- Upper plate of a two-blade folding propeller on a drone. It holds the top ends of both blade pivots.
- Datum: shaft axis; the blades' pivots at x ±34.
- It rests on the hub's 36 mm round centre, which has a 17 mm bore, and on two steel bushes 10 mm across, all at one height.
- An M5 button-head screw, head 9.5 mm across, runs down through each bush at full torque.
- Round each bush a disc spring 20 mm across pushes up with 250 N.
- Four M3 screws, on a 13 mm radius at 45° to the blades, hold the hub to the motor. Their key should reach them with the blades still fitted.
- Each blade pulls outwards with 1.9 kN at most; about half reaches this end.
- Outdoors, wet. 1,200 a year.

Without a plate on top, each pivot would be a stub bent by the blade's pull. This one ties the two upper ends together, so the opposed pulls of about 1 kN cancel in it.

It is laser-cut from 3.04 mm 6061-T6 and anodised. The arms are 22 mm wide, enough to cover the 20 mm disc springs, and widen to 36 mm over the hub's centre. The weakest section is beside a pivot hole: (22 - 5.1) x 3.04 = 51 mm², about 20 MPa at full speed.

The two pivot holes are drilled in a jig after cutting, at 5.1 mm. They have to sit close on the M5 screws, because slack there lets a blade's pivot lean. Four 3.4 mm holes stand over the hub screws and pass the key, so the propeller comes off whole and keeps its balance. The middle is open at 17 mm, like the hub's bore.

The part in build123d (millimetres):

```python
"""Hub cap."""

import math
from build123d import *

CLEAR = {3: 3.4, 4: 4.5, 5: 5.5}
BELL_BOSS_D = 36
SHAFT_HEAD_D = 17
PIVOT_X = 34
HUB_W = 22
HUB_SCREW_R = 13
CAP_T = 3.04
CAP_HOLE = 5.1
CUT = Mode.SUBTRACT


def polar(r, degrees):
    return r * math.cos(math.radians(degrees)), r * math.sin(math.radians(degrees))


def ring_of(r, count, start=0):
    return [polar(r, start + 360 / count * k) for k in range(count)]


def corners(x, y):
    return [(x, y), (-x, y), (-x, -y), (x, -y)]


def nearest(sketch, *points):
    return [sketch.vertices().sort_by_distance((*p, 0))[0] for p in points]


HUB_SCREWS = ring_of(HUB_SCREW_R, 4, 45)
PIVOTS = [(PIVOT_X, 0), (-PIVOT_X, 0)]


def hub_plan():
    with BuildSketch(mode=Mode.PRIVATE) as plan:
        SlotCenterToCenter(2 * PIVOT_X, HUB_W)
        Circle(BELL_BOSS_D / 2)
        fillet(nearest(plan, *corners(14, HUB_W / 2)), 6)
    return plan.sketch


with BuildPart() as cap:
    with BuildSketch():
        add(hub_plan())
        Circle(SHAFT_HEAD_D / 2, mode=CUT)
        with Locations(*PIVOTS):
            Circle(CAP_HOLE / 2, mode=CUT)
        with Locations(*HUB_SCREWS):  # for the key, so that the propeller comes off whole
            Circle(CLEAR[3] / 2, mode=CUT)
    extrude(amount=CAP_T)

result = cap.part
```
